Two neodymium blocks, each 50 × 30 × 15 mm, hold a welding carriage to steel plate, and this piece carries them and swings them up by 70° to let go. Measure from its pivot axis. The blocks lie end to end along the axis, centred 22 mm to one side, with their lower faces 5.5 mm below it; together they pull down with 325 N. A 9 mm shaft, cross-pinned at 3.5 mm, turns it from the rear with up to 10 N m, and a 6 mm shoulder screw with an M5 thread carries the front. The two brackets leave 118.5 mm between them, of which a friction washer at the front takes 1 mm. A 6 mm stop pin enters the rear end 4 mm towards the magnets and 12.5 mm up. With the magnets down, the front end rests on a rubber buffer, 18 mm across the axis and 11 mm along it, whose top lies 6.5 mm above the axis. The buffer is centred 24.5 mm towards the magnets, on a ledge that reaches 12.5 mm in from the front bracket. A floor lies 7.5 mm below the axis and a roof 42 mm above. The yearly need is 300.

The piece has to close the magnetic circuit as well as carry load, so it is mild steel S235, milled from flat bar. One magnet faces north down and the other south down, and the flux passes between them through an 8 mm top and a 13.5 × 24 mm hub. Less the hub's chamfer, those give 556 mm² of steel. The hub also stands against the magnets' sides and shunts some flux, so the pull is to be tested.

Ribs 3 mm high form 50.4 mm seats that locate the blocks along the axis. The front rib is 12.2 mm wide: it lands on the buffer and keeps the magnets 0.7 mm clear of the ledge.

The hub's lower corner is 9.2 mm from the axis and would strike the floor as it swings. A 4 mm chamfer brings it to 7 mm. The top corner sweeps a 41 mm radius, just under the roof. The body is 117 mm long, which leaves 0.5 mm of play beside the friction washer.

The model, in CadQuery:

```python
"""Yoke. The magnets lie between low ribs, one north down and one south down; the wide front rib lands on the buffer."""

import cadquery as cq

PITCH = {3: 0.5, 4: 0.7, 5: 0.8, 6: 1, 8: 1.25, 10: 1.5}
LEAD_IN = 0.5
MAGNET_W = 30
MAGNET_T = 15
MAGNET_BELOW = 5.5
MAGNET_SEAT = 50.4
RIB_W = 2
RIB_H = 3
RIB_L = 21.5
YOKE_REACH, YOKE_BELOW, YOKE_ABOVE, YOKE_Y, YOKE_BEVEL = 37, 6.5, 17.5, (-60, 57), 4
MAGNET_X = MAGNET_W / 2 - YOKE_REACH
MAGNET_TOP = MAGNET_T - MAGNET_BELOW
MAGNET_Y = [YOKE_Y[1] - k * (MAGNET_SEAT + RIB_W) + MAGNET_SEAT / 2 for k in (2, 1)]
STOP_PIN = (-4, 12.5)
STOP_IN = 11.5
STOP_HOLE = 5.97
SHAFT_IN = 24
SHAFT_PIN = 17
SHAFT_D = 9
YOKE_PIN = 3.5


def tapped(body, plane, m, depth):
    """A blind thread, with its tap drill going on below it."""
    return (
        body.copyWorkplane(plane)
        .hole(m, depth)
        .copyWorkplane(plane)
        .hole(m - PITCH[m], depth + 2 * PITCH[m])
    )


ribs = (
    cq.Workplane("XY", origin=(0, 0, MAGNET_TOP))
    .moveTo(RIB_L / 2 - YOKE_REACH, sum(YOKE_Y) / 2)
    .rect(RIB_L, YOKE_Y[1] - YOKE_Y[0])
    .extrude(-RIB_H)
    .pushPoints([(MAGNET_X, y) for y in MAGNET_Y])
    .rect(MAGNET_W, MAGNET_SEAT)
    .cutBlind(-RIB_H)
)

yoke = (
    cq.Workplane("XZ", origin=(0, YOKE_Y[1], 0))
    .polyline(
        [
            (-YOKE_REACH, YOKE_ABOVE),
            (-YOKE_REACH, MAGNET_TOP),
            (MAGNET_W - YOKE_REACH, MAGNET_TOP),
            (MAGNET_W - YOKE_REACH, -YOKE_BELOW),
            (YOKE_BELOW - YOKE_BEVEL, -YOKE_BELOW),
            (YOKE_BELOW, YOKE_BEVEL - YOKE_BELOW),
            (YOKE_BELOW, YOKE_ABOVE),
        ]
    )
    .close()
    .extrude(YOKE_Y[1] - YOKE_Y[0])
    .union(ribs)
    .copyWorkplane(cq.Workplane("ZX", origin=(0, YOKE_Y[1], 0)))
    .cskHole(SHAFT_D, SHAFT_D + 2 * LEAD_IN, 90, depth=SHAFT_IN + 1)
    .copyWorkplane(cq.Workplane("ZX", origin=(STOP_PIN[0], YOKE_Y[1], STOP_PIN[1])))
    .hole(STOP_HOLE, STOP_IN + 1)
)
yoke = tapped(yoke, cq.Workplane("XZ", origin=(0, YOKE_Y[0], 0)), 5, 11.5)
yoke = yoke.copyWorkplane(
    cq.Workplane("XY", origin=(0, YOKE_Y[1] - SHAFT_PIN, YOKE_ABOVE))
).hole(YOKE_PIN, YOKE_BELOW + YOKE_ABOVE)

result = yoke
```
